The triangular deck under a simulator's frame needs a floor. Three beams surround it, and the inner edges of their 12 mm top chords lie 681 mm from the middle. Three box-section braces, 75 mm wide and centred 425 mm from the middle, cross the corners; their tops are level with the chords' undersides. The cockpit stands on a separate 20 mm plate that spans the braces and rests on this floor. The 2.5 t payload, at up to 1.5 g, therefore goes down to the braces, and elsewhere the floor carries only fitters. It hangs from the moving frame, so its mass counts. Six a year, indoors.

Because the braces take the payload, the floor can be thin: 8 mm of S355. It weighs about 150 kg, and every further millimetre would add 19 kg to what the legs must move.

It lies on the braces, between the top chords' edges, so it is welded to both and braces the triangle in its plane. Its upper face ends 4 mm below the chords' tops, which leaves their edges as a shoulder for the weld.

The outline is a triangle with sides 679 mm from the middle, which leaves a gap of 2 mm to each chord. With sides at 681 mm, exactly the size of the opening, the plate would have no gap, and it wouldn't drop in if a chord stood a millimetre too far inward. The weld fills the gap. Its sharp tips are cut off 40 mm short of the chords' corners. It is one laser-cut piece without holes, since the cockpit's threads are in the plate above.

The model, in CadQuery:

```python
"""Deck plate."""

import math
import cadquery as cq

ROOT3 = math.sqrt(3)
TAN30 = 1 / ROOT3


def turned(x, y, angle):
    a = math.radians(angle)
    return x * math.cos(a) - y * math.sin(a), x * math.sin(a) + y * math.cos(a)


PADS = (0, 120, 240)
BEAM = 175
WEB_T = 8
RING_SIDE = 1545
DECK_X = (RING_SIDE - WEB_T) / 2
DECK_T, DECK_NIP, DECK_GAP = 8, 40, 2  # the gap to each chord lets the plate drop in, and the weld fills it
DECK_TIP = 2 * DECK_X - BEAM - DECK_NIP
DECK_OUTLINE = [turned(DECK_TIP, j * (DECK_NIP - 2 * DECK_GAP) * TAN30, a) for a in PADS for j in (-1, 1)]


def plate(outline, thickness, *holes):
    """A flat piece on z = 0; holes: (diameter, points), through."""
    piece = cq.Workplane("XY").polyline(outline).close()
    for d, points in holes:
        piece = piece.pushPoints(points).circle(d / 2)
    return piece.extrude(thickness)


result = plate(DECK_OUTLINE, DECK_T)
```
